We need the near upper half of a manipulator's split base. It closes over the slew shaft's bearing, holds one end of the slew cylinder's pin and hangs the arm from a skid rail. Measure from the slew axis, which lies in the split; x runs along the base.

- Rail: 56 mm up, M6 screws at x = −44, 27, 55.5, 172.5 and 196.
- Saddle below, from x = −54.5 to 218.5: M6 screws from underneath at x = −40, 40 and 205, and 6 mm dowels standing 8 mm proud at 70 and 160, all on the rail's centre line, 33.75 mm from the base's middle.
- Bearing: half bushes of 46 mm, with 52 mm flanges 19.7 mm apart. The outer flange's inside face is 45.1 mm from the base's middle.
- Cylinder pin: 12 mm less 0.08 mm for its fit, at (185, 26). The cylinder with its bushes is 44.5 mm wide, centred in the base.

At a 100 bar snag the pin brings 2.45 kN. The loaded arm pulls about 1.5 kN on the rail screws. Sea water; 60 a year.

This plate is a bearing cap, a pin support and a hanger at once, so I make it one solid bar, 273 × 56 × 22.5 mm, milled from 6061-T6 and anodised. At 60 a year a casting pattern wouldn't pay.

The inner face stands 22.5 mm from the base's middle, which leaves the cylinder 0.25 mm a side. The bush's flanges are only 19.7 mm apart, so I sink a round recess 3 mm deep into the inner face at the shaft. That leaves 19.5 mm between the flanges. The half seat is bored to 46 mm.

The pin bears over the plate's thickness: 2.45 kN / (12 × 22.5 mm) is about 9 MPa, which aluminium carries without a bush. All M6 threads are 14 mm deep, more than twice the screw's diameter, because they are cut in aluminium. The dowel holes are reamed 0.03 mm over, so that the plate lifts off for service. They are plugged during anodising, which would take 0.04 mm off them. Shallow flutes run along both faces.

The model, in CadQuery:

```python
"""Near plate. Its inner face is +y; y = 0 is the middle of its thickness, 33.75 mm from the base's middle."""

import math
import cadquery as cq

SLIP = 0.03
LEAD = 0.3  # lead-in chamfer
POINT = 140  # drill point angle
PITCH = {4: 0.7, 5: 0.8, 6: 1, 8: 1.25, 10: 1.5}
BASE_L = 273
BASE_H = 56
WALL = 22.5
BASE_X0 = -54.5
MOUNT_X, MOUNT_DEPTH = (-44, 27, 55.5, 172.5, 196), 14  # M6
FLUTE_PITCH, FLUTE_R, FLUTE_DEPTH = 8, 8, 0.5
FLUTE_Z = [FLUTE_PITCH * (k + 0.5) for k in range(BASE_H // FLUTE_PITCH)]
RECESS_R, RECESS_DEPTH = 53, 3
ANCHOR, ANCHOR_PIN_D = (185, 26), 12
BASE_SCREW_X = (-40, 40, 205)
BASE_THREAD = 14
DOWEL_X, DOWEL_D, DOWEL_L = (70, 160), 6, 16
SEAT_D = 46


def point_length(d):
    return d / 2 / math.tan(math.radians(POINT / 2))


def hole(d, depth, drill_d, drill_depth):
    """A stepped hole with a drill point that goes down from z = 0."""
    return (
        cq.Workplane("XZ")
        .polyline([
            (0, 0),
            (d / 2 + LEAD, 0),
            (d / 2, -LEAD),
            (d / 2, -depth),
            (drill_d / 2, -depth),
            (drill_d / 2, -drill_depth),
            (0, -drill_depth - point_length(drill_d)),
        ])
        .close()
        .revolve(360, (0, 0, 0), (0, 1, 0))
    )


def pilot_depth(d, depth):
    return depth + 3 * PITCH[d]


def tapped(d, depth):
    """A blind tapped hole with its pilot."""
    return hole(d, depth, tap_drill(d), pilot_depth(d, depth))


def tap_drill(d):
    return {8: 6.8}.get(d, d - PITCH[d])


def dowel_hole(d, length, fit):
    """Reamed for half of a dowel."""
    return hole(d + fit, length / 2 + 0.5, d - 0.2, length / 2 + 1.5)


plate = cq.Workplane("XY", origin=(BASE_X0, 0, 0)).box(BASE_L, WALL, BASE_H, centered=(False, True, False))

# flutes along both faces
for side in (-1, 1):
    for z in FLUTE_Z:
        flute = (
            cq.Workplane("YZ", origin=(BASE_X0, 0, 0))
            .center(side * (WALL / 2 + FLUTE_R - FLUTE_DEPTH), z)
            .circle(FLUTE_R)
            .extrude(BASE_L)
        )
        plate = plate.cut(flute)

# recess in the inner face
plate = plate.cut(cq.Workplane("XZ", origin=(0, WALL / 2, 0)).circle(RECESS_R).extrude(RECESS_DEPTH))

# seat and anchor pin
plate = plate.cut(
    cq.Workplane("XZ")
    .circle(SEAT_D / 2)
    .moveTo(*ANCHOR)
    .circle(ANCHOR_PIN_D / 2)
    .extrude(WALL, both=True)
)

# holes in the top
for x in MOUNT_X:
    plate = plate.cut(tapped(6, MOUNT_DEPTH).translate((x, 0, BASE_H)))

# holes in the underside
base_screw = tapped(6, BASE_THREAD).rotate((0, 0, 0), (1, 0, 0), 180)
for x in BASE_SCREW_X:
    plate = plate.cut(base_screw.translate((x, 0, 0)))
dowel = dowel_hole(DOWEL_D, DOWEL_L, SLIP).rotate((0, 0, 0), (1, 0, 0), 180)
for x in DOWEL_X:
    plate = plate.cut(dowel.translate((x, 0, 0)))

result = plate
```
